A cable chain lying on its side slides along a floor track at up to 1.5 m/s, and its loop pushes the moving run lightly outward, so the run needs a guide along the last 1860 mm of the track. From the chain's centreline and the top of the steel strip under it, the chain is 60 mm wide, and its lowest side plate lies between 3 and 15 mm high, on a polyamide strip that reaches 34 mm outward; a wall that can take screws stands beneath the strip, centred 66 mm outward. The carriage passes over with 21 mm of headroom between 30 and 84 mm outward. One guide a track makes 300 a year.

A rail beside the chain's lowest plate is enough, since that plate is stiff and runs the chain's whole length. The guide is 15 mm high, level with the plate's top, and leaves 6 mm under the carriage.

Its face stands 34 mm out, at the edge of the polyamide strip and 4 mm from a chain on its centreline. The loop's push takes up these 4 mm, and the plate then slides lightly along the face. The bar is 45 mm wide because it must reach from there to beyond the wall's centreline, where five countersunk M5 screws go down through the strip. A 40 mm bar would leave only 2.4 mm beside the countersinks, and a 35 mm one has no room for them over the wall.

The chain comes back on to the track at the far end. There the guiding face is sawn away over 78 mm at 30° to its length, which leads a stray link in. Sawn S235 flat bar needs only this cut and the holes.

The model, in OpenSCAD:

```openscad
/*
Chain guide. x and y run from the middle of the track: the chain's centreline lies at y = -280, and outward is toward -y. z = 0 is the top of the steel strip.
*/

$fn = 96;
eps = 0.01;

beam_mid = 1110;
beam_length = 3460;
web_y = 346;
strip_inner = 250;
strip_screws = [for (k = [-4:4]) 400 * k];
strip_sink = 11.2;
glide_start = 980;  // the moving run slides on a strip of polyamide
glide_w = 64;
ramp_angle = 60;
chain_guide_w = 45;  // the loop holds each run out against its guide; the carriage passes over this one
chain_guide_t = 15;
clear_m5 = 5.5;

// How far the lead-in runs at the end of a bar of this thickness.
function ramp(t) = t * tan(ramp_angle);

guide_screws = [for (x = strip_screws) if (beam_mid + x > glide_start) x];

inner = strip_inner + glide_w;
start = glide_start - beam_mid;
end = beam_length / 2;

// A through hole with a 90 degree countersink, down from the top face at z = t.
module countersunk_hole(d, sink, t) {
    translate([0, 0, -eps])
        cylinder(d = d, h = t + 2 * eps);
    translate([0, 0, t - sink / 2])
        cylinder(r1 = 0, r2 = sink / 2 + eps, h = sink / 2 + eps);
}

difference() {
    linear_extrude(chain_guide_t)
        polygon([
            [start, -inner],
            [end - ramp(chain_guide_w), -inner],
            [end, -inner - chain_guide_w],
            [start, -inner - chain_guide_w]
        ]);
    for (x = guide_screws)
        translate([x, -web_y, 0])
            countersunk_hole(clear_m5, strip_sink, chain_guide_t);
}
```
